When a solar wing unfolds, its yoke turns 90° while the first panel turns 180° against the yoke. A closed wire loop keeps the two in step. It runs from a fixed pulley at the root to a pulley on the panel, which is the part wanted here.

- The wire is 1.5 mm thick and lies 33.75 mm from the axis on the root pulley.
- Heights along the panel's hinge axis, from the plane of the loop: a bracket fixed to the panel, with a 22.0 mm bore, spans +6 to +18.
- A flat power cable, which rolls up to about 8 mm, must pass along the same axis.
- The loop passes up to 4 N m to the panel.
- It works once, in vacuum.

Quantity: two wings, so two in the year.

The two angles ask for a wire radius of half the root's, 16.9 mm. A groove 32 mm across its floor puts the wire at 16.75. Over the whole swing that differs by 0.4 mm of wire, which the loop's stretch takes up.

The pulley is turned from 6061-T6, 38 mm across and 12 thick, with the groove 4 mm wide and 3 deep so that the wire stays in when it is slack.

A smooth groove alone can't hold the wire. 4 N m takes 4,000 / 16.75 = 239 N more pull in one strand than in the other, but over half a turn of smooth groove, at a friction of 0.2, the taut strand can pull only 1.9 times as hard as the other. With one strand slack the wire would slip, and the panel would fall out of step. So a radial hole in the groove's floor, 3.5 mm across and 7 deep, takes both ends of the wire, and an M4 x 5 set screw with a flat point clamps them there, from the free end face and 12 mm from the axis. The hole stops 2 mm short of the bore, so that the ends can't chafe the cable. Tightened to 1.5 N m in thread-locking compound, the screw presses with about 1,500 / (0.2 × 4) = 1,875 N. Each wire takes half of that on two sides, and holds 2 × 0.2 × 1,875 / 2 = 375 N at the same friction, even without the groove's help.

The pulley is bonded so that at mid-swing the hole faces the root pulley. Each end then lies three quarters of a turn round the groove, which has room for two wires side by side, so that 90° either way never unwinds it to the clamp. The root pulley's groove is just as smooth, and the wire would slip there instead, so that pulley's designer is asked for a clamp on the wire's middle that holds the same 239 N. At mid-swing this clamp must lie in the middle of the half turn there, so that 45° either way doesn't unwind it.

It doesn't turn in its bracket but moves with the panel, so it needs no bearing. A hub of 21.95 mm fills the bracket's 12 mm and is bonded there. At 4 N m the glue sees 4,000 / (11 × 829) = 0.44 MPa.

A 14 mm bore goes right through for the cable and leaves 4 mm of wall in the hub. Both end faces have 0.5 mm chamfers, also round the bore, where the cable runs.

CAD program (CadQuery, mm):

```python
"""Loop pulley."""

import cadquery as cq

BOND = 0.05  # glue line in a round seat, on the diameter
LEAD = 0.5  # lead-in chamfer
SYNC_D = 38
SYNC_T = 12
LOOP_HUB, LOOP_BORE = 22, 14  # the pulley of the yoke's loop, through which the power cable runs
WIRE_HOLE = (3.5, 7)  # diameter, and depth from the groove's floor; it takes both ends of the wire
CLAMP_SCREW, CLAMP_R = (4, 0.7, 6), 12  # the set screw on them: thread, pitch and depth; its distance from the axis

pulley = (
    cq.Workplane("XY", origin=(0, 0, -SYNC_T / 2))
    .circle(SYNC_D / 2)
    .extrude(SYNC_T)
    .faces(">Z")
    .workplane()
    .circle((LOOP_HUB - BOND) / 2)
    .extrude(SYNC_T)
    .faces(">Z")
    .workplane()
    .hole(LOOP_BORE)
    .faces("<Z or >Z")
    .edges()
    .chamfer(LEAD)
)

groove = cq.Workplane("XY").circle(SYNC_D / 2).circle(SYNC_D / 2 - 3).extrude(2, both=True)
pulley = pulley.cut(groove)

wire_hole = (
    cq.Workplane("YZ", origin=(SYNC_D / 2 - 3 - WIRE_HOLE[1], 0, 0))
    .circle(WIRE_HOLE[0] / 2)
    .extrude(3 + WIRE_HOLE[1])
)
pulley = pulley.cut(wire_hole)

d, pitch, depth = CLAMP_SCREW
clamp = cq.Workplane("XY", origin=(CLAMP_R, 0, -SYNC_T / 2))
pulley = pulley.cut(clamp.circle(d / 2).extrude(depth))
pulley = pulley.cut(clamp.circle((d - pitch) / 2).extrude(depth + 2 * pitch))  # the core hole runs on under the thread

result = pulley
```
